- Links the right hip's output lever to the pelvis arm behind it, and provides the face on which the leg's sideways tilt is set.
- Datum: the hip axis at the lever's outer face. Sizes are given rearward, up and outward.
- Lever: 8 mm plate with four countersunk M6x16 screws at (83, 26), (61, 58), (84, 78) and (80, 55) rearward and up.
- Pelvis arm: bears on an upright plane 92 rearward. It turns on an M8 shoulder screw at 62 up, 34 out, with 13 of thread. Two M8 screws with 14 of thread lock it, at 43 up, 17 and 51 out. The arm holds the slots for the tilt.
- The arm is 68 wide outward, reaches from 21 to 97 up at that plane, and rises rearward at 40 degrees. Its upper outer edge has a 5 mm chamfer.
- The thigh's round end turns about the hip axis within a radius of 71.5.
- Load: 147 N m about the hip axis, either way.
- 100 a year.

This block turns a flat lever into an upright face, and every newton metre of the hip passes through its threads. I mill it from 7075-T6 plate in three set-ups.

Its front is hollowed to a radius of 73, which clears the turning thigh by 1.5 mm. The rear is the plane at 92. Top and bottom follow the arm's 40 degree slope, and the height outward is the arm's 68. The arm's upper outer edge is chamfered by 5 mm, and a sharp corner on the block would stand out beside it. The block therefore has the same 5 mm chamfer, and the two run on as one shape.

If the joint tries to open about its lower edge, the pivot screw pulls with about 2.3 kN. That is small for an M8, whose threads here are 16 deep. The lever's M6 threads are 10 deep.

Metal between the screws does little, so two pockets, 20 and 13 deep, go in from the tilt face, where the arm covers them. An 11 mm bore lightens the block from the lever's side. It cuts into the last 2.4 mm of the pivot's tapping hole, past the thread, so I drill and tap that hole before the bore.

CAD program (CadQuery, mm):

```python
"""Tilt block right.

The origin is on the hip axis, 4 mm outward of the lever's outer face. The block is drawn for the left
with X rearward, Y up and Z outward, then mirrored, so that X points forward in the result.
"""

import math
import cadquery as cq

PITCH = {6: 1, 8: 1.25}
LEVER_FACE = -4
ARM_ANGLE = 40
ARM_TOP = 15
ARM_BELLY = -43
ARM_OUTER = 64
ARM_CHAMFER = 5
TILT_R = 73
TILT_FACE = 92
TILT_PIVOT = (62, 30)
TILT_LOCKS = [(43, 13), (43, 47)]
BLOCK_SCREWS, BLOCK_HOLLOWS = [(83, 26), (61, 58), (84, 78), (80, 55)], [(25, 53, 21, 39, 20), (53, 79, 43, 60, 13)]
COS, SIN = math.cos(math.radians(ARM_ANGLE)), math.sin(math.radians(ARM_ANGLE))
ARM_END = cq.Plane(origin=(0, 0, 0), xDir=(-SIN, COS, 0), normal=(COS, SIN, 0))  # sketch in (above, z), heights along the arm


def tapped(face, size, depth, spots):
    """Blind threads from face, drilled three pitches deeper."""
    drill = round(size - PITCH[size] + 0.01, 1)
    threads = face.pushPoints(spots).circle(size / 2).extrude(depth)
    drilled = face.pushPoints(spots).circle(drill / 2).extrude(depth + math.copysign(3 * PITCH[size], depth))
    return threads.union(drilled)


def arm_edge(above, x):
    """Where a line along the arm crosses x."""
    return x, x * SIN / COS + above / COS


ARM_ROOT = [
    (-ARM_BELLY * SIN, ARM_BELLY * COS),
    arm_edge(ARM_BELLY, TILT_FACE),
    arm_edge(ARM_TOP, TILT_FACE),
    (-ARM_TOP * SIN, ARM_TOP * COS),
]


def make_tilt_block_left():
    lever_side = cq.Workplane("XY", origin=(0, 0, LEVER_FACE))
    tilt_side = cq.Workplane("YZ", origin=(TILT_FACE, 0, 0))  # sketch in (y, z), heights along x
    width = ARM_OUTER - LEVER_FACE

    block = cq.Workplane("XY", origin=(0, 0, LEVER_FACE)).polyline(ARM_ROOT).close().extrude(width)
    chamfer = (
        cq.Workplane(ARM_END)
        .polyline([(ARM_TOP - ARM_CHAMFER, ARM_OUTER), (ARM_TOP, ARM_OUTER - ARM_CHAMFER), (ARM_TOP, ARM_OUTER)])
        .close()
        .extrude(2 * TILT_FACE)
    )
    block = block.cut(chamfer)  # chamfer, in line with the arm's
    block = block.cut(lever_side.circle(TILT_R).extrude(width))
    block = block.cut(lever_side.pushPoints([(70.5, 69)]).circle(11 / 2).extrude(width - 6))  # lightening; bored after the pivot's thread is tapped
    for y0, y1, z0, z1, depth in BLOCK_HOLLOWS:
        hollow = (
            cq.Workplane("YZ", origin=(TILT_FACE - depth, (y0 + y1) / 2, (z0 + z1) / 2))
            .rect(y1 - y0, z1 - z0)
            .extrude(depth)
            .edges("|X")
            .fillet(5)
        )
        block = block.cut(hollow)
    block = block.cut(tapped(lever_side, 6, 10, BLOCK_SCREWS))
    return block.cut(tapped(tilt_side, 8, -16, [TILT_PIVOT] + TILT_LOCKS))


result = make_tilt_block_left().mirror("YZ")
```
